- One of a pair that flanks the user of an exercise machine and props its upper frame from the rear.
- Datum: the machine's middle, on the axis of a level cross sleeve at the rear. The sleeve is flat-oval, 51 x 101 mm inside, turned so that its 51 mm way lies along the 45° slope, and reaches 115 mm each side. It has 9 mm cross holes along that way, 75 mm out, 16 mm either side of its centreline.
- From there the part goes outward, then forward and up at 45°.
- Its top meets a stay whose centreline crosses 362 mm out and 1031 mm up the slope. The stay's bracket needs 44 mm beyond the part's end.
- A levelling foot stands under it, 190 mm out.
- Pedals and knobs sweep to 245 mm out; nothing may pass 475 mm.
- Thrust down the slope: up to 1.4 kN.
- Sweat, shoe knocks. 4,000 a year, two in each machine.

One bent tube does the whole run, with no weld at the corner where the load turns. The stock is flat-oval mild steel, 50 x 100 x 2.5 mm, which slides into the sleeve with 0.5 mm to spare each way.

It is mandrel bent once, through 93° at a 190 mm radius, across its 50 mm side. That is the easy way, at nearly four times the depth, so the wall does not buckle. The three extra degrees lean the leg inward to meet the stay. The widest point is 431 mm out, and the inner face there is 381 mm out, well clear of pedals and knobs.

The straight before the bend runs to 216 mm, so sleeve, bolts and foot all sit on unbent tube. The foot props only the upright part of the thrust, so the tube is reckoned as if the sleeve held it alone. Thrust passes 247 mm outside the sleeve's mouth: 1.4 kN x 0.247 m = 346 Nm, over 9.9 cm³ = 35 MPa.

Two 9 mm holes at 75 mm take M8 bolts, so the side frame comes off for packing. It is powder coated.

CAD program (CadQuery, mm):

```python
"""Side tube, with the slope laid flat: x outward from the machine's middle, y forward and up the 45° slope."""

import math

import cadquery as cq

OVAL = (50, 100, 2.5, 24.9)
SLEEVE_BOLTS = [(75, -16), (75, 16)]
SIDE_BEND = 190
SIDE_KNEE = 416
SIDE_SPLAY = 3
SIDE_LENGTH = 988


def polar(length, angle):
    return cq.Vector(length * math.cos(math.radians(angle)), length * math.sin(math.radians(angle)))


knee = cq.Vector(SIDE_KNEE, 0)
turn = 90 + SIDE_SPLAY
setback = SIDE_BEND * math.tan(math.radians(turn / 2))  # knee to either end of the bend

centre = (
    cq.Workplane("XY")
    .moveTo(2, 0)
    .lineTo(SIDE_KNEE - setback, 0)
    .tangentArcPoint((knee + polar(setback, turn)).toTuple()[:2], relative=False)
    .lineTo(*(knee + polar(SIDE_LENGTH, turn)).toTuple()[:2])
    .wire()
)


def bent(w, h, r):
    """Solid bar with rounded corners, swept along the centre line."""
    profile = cq.Sketch().rect(w, h).vertices().fillet(r)
    return cq.Workplane("YZ", origin=(2, 0, 0)).placeSketch(profile).sweep(centre)


w, h, wall, r = OVAL
blank = bent(w, h, r).cut(bent(w - 2 * wall, h - 2 * wall, r - wall))

holes = cq.Workplane("XZ").pushPoints(SLEEVE_BOLTS).circle(9 / 2).extrude(w / 2 + 6, both=True)

result = blank.cut(holes)
```
